This board closes the rear of a bathroom drawer and sets how far apart its two sides stand.

- The drawer runs in a bay 233 mm wide, between two upright boards.
- A ball slide on each side needs 10 to 10.5 mm between the bay's wall and the drawer; outside that range it binds or rattles.
- The drawer's sides are 15 mm thick and run past this board's ends.
- The drawer's bottom is 4 mm thick and must be held here too, reaching 5.5 mm into the board. Taking its underside as datum, there is room from 21 below to 108 above.
- Contents: 10 kg, spread over the bottom.
- Damp air; hands touch the top edge.
- 30,000 a year.

Length is the size that matters: 233 less two sides of 15 and two slide spaces of 10.4 gives 182.2 mm. I aim at 10.4, near the top of the slides' range, because paint on the boards uses some of it up. The two slides together leave a window of 1 mm, but the bay and the thickness of both sides scatter within it too, so the ends are trimmed on the router rather than left as sawn.

The board is 15 mm MDF, painted white, and 110 high, which fits the room with some to spare. A groove 4.5 wide and 6 deep runs its full length, 10 mm above the lower edge, and holds the bottom with 0.5 mm of play.

At each end a cam draws the drawer's side on, and a dowel 64 mm lower lines it up. The cams open towards the inside of the drawer. PVC band covers the top edge.

The part in CadQuery (millimetres):

```python
"""Drawer back.

The origin is in the middle of the inner face, top band included, and Y points up;
the underside of the drawer's bottom is at y = -45. BASE_Z and BOX_Z are heights above the room's floor.
"""

import cadquery as cq

T = 15
BAND_T = 1  # PVC edge band, within the boards' sizes
WIDTH = 768
INNER = WIDTH - 2 * T
GAP = 3
FRONT_W = 254
COLUMN = FRONT_W + GAP
DIVIDER_X = COLUMN / 2
SLIDE_T = 10
SLIDE_ROOM = SLIDE_T + 0.4  # a slide takes 10 to 10.5; with the boards' coats it gets the middle of that
BAY_LEFT, BAY_RIGHT = DIVIDER_X + T / 2, INNER / 2
BOX_INNER = BAY_RIGHT - BAY_LEFT - 2 * (SLIDE_ROOM + T)
BOX_H, BOX_Z = 110, 173
BASE_Z = 128
GROOVE_W, GROOVE_DEEP = 4.5, 6
BORE_DEEP = 12
CAM_D = 15
CAM_REACH = 34
BOLT_HOLE = 8
BOLT_HOLE_DEEP = 30
DOWEL_D, DOWEL_L, DOWEL_IN_FACE = 6, 30, 10
SYSTEM = 32
GROOVE_Z = BASE_Z + GROOVE_W / 2

board = (
    cq.Workplane("XY")
    .box(BOX_INNER, BOX_H - BAND_T, T, centered=(True, False, False))
    .translate((0, -BOX_H / 2, -T))
)

# for the drawer's bottom
groove = (
    cq.Workplane("XY")
    .center(0, GROOVE_Z - BOX_Z)
    .rect(BOX_INNER + 2 * GROOVE_W, GROOVE_W)
    .extrude(-GROOVE_DEEP)
)

# cam, bolt and dowel holes of one end
end = cq.Workplane("YZ", origin=(-BOX_INNER / 2, 0, -T / 2))
bolt_hole = end.center(SYSTEM, 0).circle(BOLT_HOLE / 2).extrude(BOLT_HOLE_DEEP)
dowel_hole = (
    cq.Workplane("YZ", origin=(-BOX_INNER / 2, -SYSTEM, -T / 2))
    .circle(DOWEL_D / 2)
    .extrude(DOWEL_L - DOWEL_IN_FACE + 1)
)
cam_hole = (
    cq.Workplane("XY", origin=(CAM_REACH - BOX_INNER / 2, SYSTEM, 0))
    .circle(CAM_D / 2)
    .extrude(-BORE_DEEP)
)
holes = bolt_hole.union(cam_hole).union(dowel_hole)

result = board.cut(groove).cut(holes).cut(holes.mirror("YZ"))
```
